Grip on a smooth, dry contest floor is the job of this tread under each foot of a 10 kg walking robot, which may put its whole weight on one foot or one edge. The sole above it, to which it is glued, is flat and, from the point under the ankle, reaches 45 mm inward, 65 mm outward and 90 mm to front and rear, with 3 mm corners; countersunk holes for screws with 6.7 mm heads lie in it at (±12, ±31.5) and (±12, ±79.5), and the screws, in four of them on either foot, should stay within reach of a key. The robot has two feet, so two are needed a year.

A foot balances on its edges, so that is where the rubber belongs. The pad is a frame 18 mm wide that follows the sole's outline, with an opening of 74 x 144 mm. The open middle saves rubber and frees the four inner screw holes. Over the four outer ones the pad has 7 mm holes, so the foot can be unscrewed with the pad in place.

Natural rubber grips a dry floor well. At 1 mm it adds little height and little give under the ankle. The frame has about 9,000 mm2, so 100 N presses with only 0.011 MPa when the foot stands flat.

It is cut by laser from sheet, which needs no die for two pieces. The holes are the same at front and rear, so one pattern fits both feet.

The model, in CadQuery:

```python
"""Sole pad. A frame, which leaves the sole's screws free."""

import cadquery as cq

WALL = 5
SHEET = 1
GAP = 4
WAVE_FLANGE = 7
FOOT_BLOCK = (7, 12)
SOLE_SCREW = 12
SOLE_W, SOLE_L, SOLE_INNER, SOLE_CORNER = 110, 180, 45, 3  # as much toe as heel about the ankle
TREAD = 18  # the width of the rubber round the sole
BLOCK_FRONT = -26
BLOCK_REAR = 68
SPACER_T = 8
YOKE_FRONT, YOKE_REAR = BLOCK_FRONT - WALL - GAP, BLOCK_REAR + WAVE_FLANGE + SPACER_T


def panel(centre, width, height, radius):
    """A rounded rectangle, as thick as the sheet."""
    return (
        cq.Workplane("XY")
        .center(*centre)
        .rect(width, height)
        .extrude(SHEET)
        .edges("|Z")
        .fillet(radius)
    )


FOOT_BLOCKS = (YOKE_FRONT + FOOT_BLOCK[0] / 2, YOKE_REAR - FOOT_BLOCK[0] / 2)
SOLE_SCREWS = [(i * SOLE_SCREW, j * y) for i in (1, -1) for j in (1, -1) for y in FOOT_BLOCKS]  # for either foot

centre = (SOLE_W / 2 - SOLE_INNER, 0)
window = panel(centre, SOLE_W - 2 * TREAD, SOLE_L - 2 * TREAD, 6)

pad = (
    panel(centre, SOLE_W, SOLE_L, SOLE_CORNER)
    .cut(window)
    .faces(">Z")
    .workplane(origin=(0, 0, SHEET))
    .pushPoints([(x, y) for x, y in SOLE_SCREWS if abs(y) > SOLE_L / 2 - TREAD])
    .hole(7)
)

result = pad
```
